This part carries everything that turns in a servo motor and delivers its torque. Positions are from the flange face, plus toward the machine.

- Output end: 24 k6, from 0 to +50 mm, no keyway, M8 centre hole.
- Front bearing, bore 35 mm: -4 to -21 mm. Behind it lie 3 mm of spacing rings; in front, a 0.3 mm shim and a DIN 471 ring for 35 mm.
- Brake hub, bore 40 mm: -58 to -80 mm, pressed on.
- Rotor core with end plates, bore 38 mm: -102.5 to -189.5 mm, pressed on.
- Rear bearing, bore 25 mm: -200 to -215 mm.
- Resolver rotor, bore 17 mm: -221 to -247 mm, clamped by a disc and an M5 screw.
- Load: 1.5 kN sideways at +25 mm, with 50 N m peak, at 2000 rpm.
- 10,000 a year.

Six seats have to run true to each other, so the shaft is turned from C45 bar and ground between its own 60° centres.

The diameters rise from both ends to a 44 mm collar. Hub and front bearing go on from the front; core, rear bearing and resolver go on from the rear. None has to be forced over a larger seat. The collar also stops hub and core at -80 and -102.5 mm.

The highest stress is at the step behind the output end: 1500 N x 25 mm on 24 mm gives 28 MPa in bending, and 50 N m gives 18 MPa in shear. The bending reverses at every turn, and the step's inner corner is drawn sharp. With the 0.4 mm radius that a turning tool leaves there, the corner raises both at most about threefold, to 84 and 54 MPa, or 126 MPa together. Untreated C45 bears about 200 MPa of reversed bending at this size and finish, so it needs no hardening for that.

Hub and core seats are 0.05 mm oversize for the press fit, the bearing seats 0.01 mm. The tail ends at -246.5 mm, 0.5 mm short of the resolver's face, so the disc clamps the resolver and not the shaft.

The model, in CadQuery:

```python
"""Shaft."""

import math
import cadquery as cq

STACK_X = -104  # spacer ring to stator stack
LEAD_IN = 0.5  # chamfer on bores, spigots and seats
SHEET = 0.5
CORE_SHEETS, END_SHEETS = 160, 4
CORE_L = CORE_SHEETS * SHEET
CORE_X = STACK_X - END_SHEETS * SHEET
CORE_BORE = 38
PLATE_T = 3.5
FRONT_BEARING, FRONT_BEARING_X = (35, 72, 17, 46.9, 62.7), -4
REAR_BEARING, REAR_BEARING_X = (25, 52, 15, 33.6, 45), -200
FRONT_SHOULDER_X = FRONT_BEARING_X - FRONT_BEARING[2]
SHAFT_CLIP = (33, 1.5, 1.6)  # DIN 471 35: groove, ring, width of groove
SUPPORT_RING = (35, 45, 2.5)  # gives the front bearing a full shoulder
GAP_SHIM = (35, 45, 0.5)  # behind the front bearing, picked to set the brake's gap
CLIP_SHIM = (35, 45, 0.3)  # under the shaft's circlip, picked to leave no end play
HUB_BORE = 40
HUB_FRONT_X = -58
HUB_BACK_X = -80
RESOLVER_X, RESOLVER_L = -221, 26
RESOLVER_BORE = 17
END_D, END_L = 24, 50
END_THREAD = (8, 19)  # its depth
TAIL_THREAD = (5, 12)
NECK_D, COLLAR_D, REAR_SHOULDER_D, TAIL_SHOULDER_D = 39.6, 44, 31, 21
BEARING_GRIP, HUB_GRIP, CORE_GRIP, RESOLVER_PLAY = 0.01, 0.05, 0.05, 0.02  # on the diameter
SUPPORT_X = FRONT_SHOULDER_X - GAP_SHIM[2] - SUPPORT_RING[2]
CLIP_X = FRONT_BEARING_X + CLIP_SHIM[2]
CLIP_GROOVE_X = CLIP_X + SHAFT_CLIP[1] - SHAFT_CLIP[2]  # the circlip bears on the groove's front flank
COLLAR_X = CORE_X + PLATE_T
SEAT_END_X = CORE_X - CORE_L - PLATE_T - 2
TAIL_X = RESOLVER_X - RESOLVER_L + 0.5  # short of the resolver's face, so that the disc clamps it


def slope(angle):
    return math.tan(math.radians(angle))


TAP_DRILL = {3: 2.5, 4: 3.3, 5: 4.2, 8: 6.8}
PITCH = {3: 0.5, 4: 0.7, 5: 0.8, 8: 1.25}


def drilled_depth(d, thread):
    """Depth of a tap drill's hole at full diameter: two pitches past the thread."""
    return thread + 2 * PITCH[d]


def lathed(points):
    """The solid of revolution about z of a closed profile of (radius, z)."""
    return cq.Workplane("XZ").polyline(points).close().revolve(360, (0, 0, 0), (0, 1, 0))


def tapped_hole(d, thread):
    """A blind tapped hole from z = 0 down: thread at its major diameter, tap drill and its point."""
    core, depth = TAP_DRILL[d] / 2, drilled_depth(d, thread)
    return lathed([(0, 0), (d / 2, 0), (d / 2, -thread), (core, -thread), (core, -depth), (0, -depth - core * slope(31))])


FRONT_STEPS = [(END_D + BEARING_GRIP, 0), (FRONT_BEARING[0] + BEARING_GRIP, SUPPORT_X), (NECK_D, HUB_FRONT_X + 1), (HUB_BORE + HUB_GRIP, HUB_BACK_X)]
REAR_STEPS = [(RESOLVER_BORE - RESOLVER_PLAY, RESOLVER_X), (TAIL_SHOULDER_D, REAR_BEARING_X - REAR_BEARING[2] - 1), (REAR_BEARING[0] + BEARING_GRIP, REAR_BEARING_X),
              (REAR_SHOULDER_D, SEAT_END_X), (CORE_BORE + CORE_GRIP, COLLAR_X)]


def stepped(start, steps, way):
    """(radius, z) along a row of steps, each with a chamfer where it begins; the last point is on the collar."""
    points, z = [], start
    for (d, end), below in zip([*steps, (COLLAR_D, None)], [0, *[d for d, _ in steps]]):
        edge = min(LEAD_IN * (2 if not below else 1), (d - below) / 2)
        if d / 2 - edge > below / 2 + 1e-6:
            points.append((d / 2 - edge, z))
        points.append((d / 2, z + way * edge))
        if end is not None:
            z = end
            points.append((d / 2, z))
    return points


CENTRE_D = {8: 11, 5: 7}  # mouths of the 60 degree centres


def centred_hole(d, thread):
    """A tapped hole with its centre, from z = 0 down."""
    mouth = CENTRE_D[d] / 2
    return tapped_hole(d, thread).union(lathed([(0, 0), (mouth, 0), (0, -mouth / slope(30))]))


clip_groove = (
    cq.Workplane("XY", origin=(0, 0, CLIP_GROOVE_X))
    .circle(SHAFT_CLIP[0] / 2 + 2)
    .circle(SHAFT_CLIP[0] / 2)
    .extrude(SHAFT_CLIP[2])
)

result = (
    lathed([(0, END_L), *stepped(END_L, FRONT_STEPS, -1), *stepped(TAIL_X, REAR_STEPS, 1)[::-1], (0, TAIL_X)])
    .cut(clip_groove)
    .cut(centred_hole(*END_THREAD).translate((0, 0, END_L)))
    .cut(centred_hole(*TAIL_THREAD).rotate((0, 0, 0), (1, 0, 0), 180).translate((0, 0, TAIL_X)))
)
```
